A belt idler runs on two double-row bearings, 30 mm bore and 23.8 mm wide, whose outer rings turn with the wheel. Their inner rings stand still on a 20 g6 axle, which is pushed in last, through a fork. We need the piece that fills the space between axle and bearing and keeps the wheel central in the fork; there is one at each side, so 400 a year.

From the wheel's middle plane, each bearing reaches from 1.0 to 24.8 mm, with a circlip between the outer rings only. The fork's cheek begins at 27.1 mm. The bearing's inner ring is 39.6 mm across, and the seal lies just outside it. Each bearing carries up to 5.75 kN. No side force may squeeze the two inner rings together.

One turned sleeve with a flange does both jobs. Its shank fits the 30 mm bearing bore and its own bore takes the 20 mm axle, which leaves a 5 mm steel wall. The pressure on the axle is low, 5,750 / (20 × 24.8) = 12 MPa. C45 needs no hardening, as nothing turns on it.

The shank is 24.8 mm long, so the two sleeves meet at the wheel's middle plane. A side force then passes from sleeve to sleeve and does not pinch the bearings.

The flange is 2.2 mm thick and leaves 0.1 mm to the fork's cheek. At 38 mm across it bears on the inner ring but stays off the seal. The shank also holds the sleeve in place until the axle goes through. Shank, shoulder and bore are turned in one chucking, so they run true to each other.

The part in CadQuery (millimetres):

```python
"""Idler spacer. The flange stands on z = 0, the bearing's face toward the fork; the wheel's middle plane is at z = -24.8, where the shank ends. The shank keeps it centred in its bearing until the axle goes through."""

import cadquery as cq

LEAD_IN = 0.5
IDLER_BEARING = (30, 62, 23.8)  # 3206
IDLER_CLIP = (65, 2, 2.15)  # DIN 472 for 62, between the outer rings: groove diameter, thickness, groove width
IDLER_STACK_Y = IDLER_CLIP[1] / 2 + IDLER_BEARING[2]
IDLER_SPACER_D, IDLER_SPACER_L = 38, 2.2  # its flange
SHANK_D, SHANK_L = IDLER_BEARING[0] - 0.01, IDLER_STACK_Y  # 30 g6; the two shanks meet, so nothing pinches the bearings
AXLE_HOLE = 20  # H7 in the fork
SHANK_BORE = AXLE_HOLE + 0.02

spacer = (
    cq.Workplane("XY")
    .circle(IDLER_SPACER_D / 2)
    .extrude(IDLER_SPACER_L)
    .faces("<Z")
    .workplane()
    .circle(SHANK_D / 2)
    .extrude(SHANK_L)
    .faces("<Z")
    .workplane()
    .hole(SHANK_BORE)
    .faces("<Z or >Z")
    .edges()
    .chamfer(LEAD_IN)
)

result = spacer
```
